Hold a 1.15 kg battery down on an equipment tray, so that it stays put when the boat is carried upside down and knocked. That comes to 25 N upward; a low plastic fence already stops it sliding.

Take the tray's top face and the battery's middle as datum. The battery is 150 mm across, 106 mm along and 38 mm high. The fence round it reaches 77.5 mm either side. From it, plastic ears 2 mm thick and 24 mm wide run out to 99 mm, and they carry whatever you put on them. The tray has M4 threads under the ears at ±91 mm, and the screws have 9 mm washers.

A 3 mm foam pad, 22 mm wide and 120 mm long, goes on top of the battery and should be squeezed by about a third. Insulation starts at 44 mm above the tray. The air is dry, up to 60 °C. One per boat, 50 a year, and it comes off whenever the battery is changed.

A flat strip folded to a hat does the job with two screws. Its feet stand on the ears, 2 mm up, and the space under its top is 38 mm high. That leaves 2 mm over the battery, so the 3 mm pad is squeezed by 1 mm. The feet stop the strap, so the screws cannot crush the battery. The top ends at 42.3 mm, under the insulation.

The legs' inner faces stand at ±79 mm, 1.5 mm clear of the fence. The feet run out to ±99 mm with 5 mm holes at ±91, which leaves room for the washers beside the bend.

Width is 24 mm, like the ears, and thickness 2.28 mm. Taking all 25 N at mid-span, 25 × 160 / 4 / 20.8 mm³ is 48 MPa, about a quarter of what 5052-H32 stands before it yields. The squeezed pad pushes all the time as well, and bows the top up, which eases the pad's middle. A bow of 1 mm would free it there, so even with stiff corners its share stays within 16 × 70,000 × 2.28 × 1 / 160², or 100 MPa. Together that is at most 148 MPa, about three quarters of the 193 MPa at yield, so the strap holds.

That alloy folds without cracking at the 2.5 mm inner radius. The strip is laser-cut, given four bends and anodised.

CAD program (CadQuery, mm):

```python
"""Battery strap. x = y = 0 is the battery's middle; z = 0 is the underside of the feet, 2 mm above the tray's top face."""

import math

import cadquery as cq

BATTERY = (150, 106, 38)
STRAP_W, STRAP_T, STRAP_R, STRAP_X, STRAP_BOLT_X, STRAP_END_X = 24, 2.28, 2.5, 79, 91, 99
STRAP_H = BATTERY[2]
CLEAR = {2.2: 2.4, 2.5: 2.7, 2.9: 3.2, 3: 3.4, 4: 4.5, 5: 5.5}


def both_sides(points):
    return [(side * x, y) for x, y in points for side in (1, -1)]


def along_y_at(corners):
    """Test for the edges that cross the strap's profile at these (x, z) corners."""
    return lambda e: any(
        math.hypot(e.Center().x - x, e.Center().z - z) < 0.01 for x, z in corners
    )


under = [(STRAP_END_X, 0), (STRAP_X, 0), (STRAP_X, STRAP_H)]
over = [(STRAP_END_X, STRAP_T), (STRAP_X + STRAP_T, STRAP_T), (STRAP_X + STRAP_T, STRAP_H + STRAP_T)]
outline = under + [(-x, z) for x, z in under[::-1]] + [(-x, z) for x, z in over] + over[::-1]

strap = (
    cq.Workplane("XZ")
    .polyline(outline)
    .close()
    .extrude(STRAP_W / 2, both=True)
    # inside of the bends
    .edges("|Y")
    .filter(along_y_at(both_sides([under[2], over[1]])))
    .fillet(STRAP_R)
    # outside of the bends
    .edges("|Y")
    .filter(along_y_at(both_sides([under[1], over[2]])))
    .fillet(STRAP_R + STRAP_T)
)

bolt_holes = (
    cq.Workplane("XY")
    .pushPoints(both_sides([(STRAP_BOLT_X, 0)]))
    .circle((CLEAR[4] + 0.5) / 2)
    .extrude(STRAP_T)
)

result = strap.cut(bolt_holes)
```
